A robot joint's wires pass through its middle, inside a motor shaft that spins at up to 3,500 rpm; this part keeps the two apart and also brings the output's rotation to an encoder at the rear. Distances are from its front end. It is held in the output shaft's Ø15 mm bore over the first 18.7 mm. A lip seal for Ø15, turning with the motor, runs on it from 29.7 to 32.7 mm and keeps grease off the wires. The motor shaft, bored Ø16, surrounds it from 33 to 101.5 mm. A 15 mm ball bearing carries it from 102.8 to 106.8 mm, and the encoder's ring sits behind that, up to 112 mm, locked on the tube by two M2 set screws. A nylon bush, pressed 4 mm into the rear mouth, rounds it where the wires bend and leaves a 12 mm hole. Plugs of 7 × 2 mm must pass through, and a 5 mm bundle twists inside. 2,000 a year.

The seal decides the material: its lip rubs at π × 0.015 × 3,500 / 60 = 2.7 m/s, which wants a hard, smooth track. I turn the tube from C45, harden it and grind the outside.

It is 112 mm long and has two diameters. The first 18.7 mm are 15.03 mm, a press fit in the output shaft, so the encoder sees the output without play. The rest is 14.995 mm, which slides through the seal, the bearing and the encoder's ring during assembly and leaves 0.5 mm to the spinning shaft.

The wall is 1 mm, which gives a 13 mm bore: plugs pass one after another, and the bundle has room to twist. Chamfers of 0.4 mm at both outer ends lead the tube into its press fit and through the seal's lip.

The model, in CadQuery:

```python
"""Large cable tube. z = 0 is on the joint's branch axis; the tube's front end lies at z = -55.7, and z runs to the rear."""

import cadquery as cq

BAND_W = 9
CLOSE = 0.005  # play of the ground seats that centre rotor and encoders
TUBE_PRESS = 0.03
CLAMP_T = 5
SEAL_W = 4
BALL_W = 4
PLATE_T = 5
SHAFT_COLLAR, SHAFT_PILOT = 2, 4
SHAFT_GAP = 0.3
TUBE_OUT = 8
TUBE_LEAD_IN = 0.4

front = 62  # branch axis to the band at the output
cup_l = 28.8
roller = (50, 80, 13)  # crossed roller bearing: bore, outside, width
tube_d = 15
stack = 10
winding = 5
standoff = 20

# stations along the axis
face = -front + BAND_W / 2 + 0.5
roller_z = face + CLAMP_T
shaft_z = roller_z - SHAFT_PILOT + SHAFT_GAP
cup_z = roller_z + roller[2] + SHAFT_COLLAR
bulkhead = cup_z + cup_l
seal_z = bulkhead + 0.5
ball_z = seal_z + SEAL_W + 1
stack_z = ball_z + BALL_W + 1 + winding
plate_z = stack_z + stack + winding + 1
brake_z = plate_z + PLATE_T
reader_z = brake_z + standoff
tube_z = (shaft_z, reader_z + TUBE_OUT)

# The cable tube's ground seats (diameter, from, to): pressed in the output shaft;
# running in the seal and carrying the encoder's bearing and ring.
seat, start, step = tube_d + TUBE_PRESS, tube_z[0], cup_z
d, end = tube_d - CLOSE, tube_z[1]
bore = tube_d / 2 - 1

tube = (
    cq.Workplane("XZ")
    .polyline([
        (bore, start),
        (seat / 2 - TUBE_LEAD_IN, start),
        (seat / 2, start + TUBE_LEAD_IN),
        (seat / 2, step),
        (d / 2, step),
        (d / 2, end - TUBE_LEAD_IN),
        (d / 2 - TUBE_LEAD_IN, end),
        (bore, end),
    ])
    .close()
    .revolve(360, (0, 0), (0, 1))
)

result = tube
```
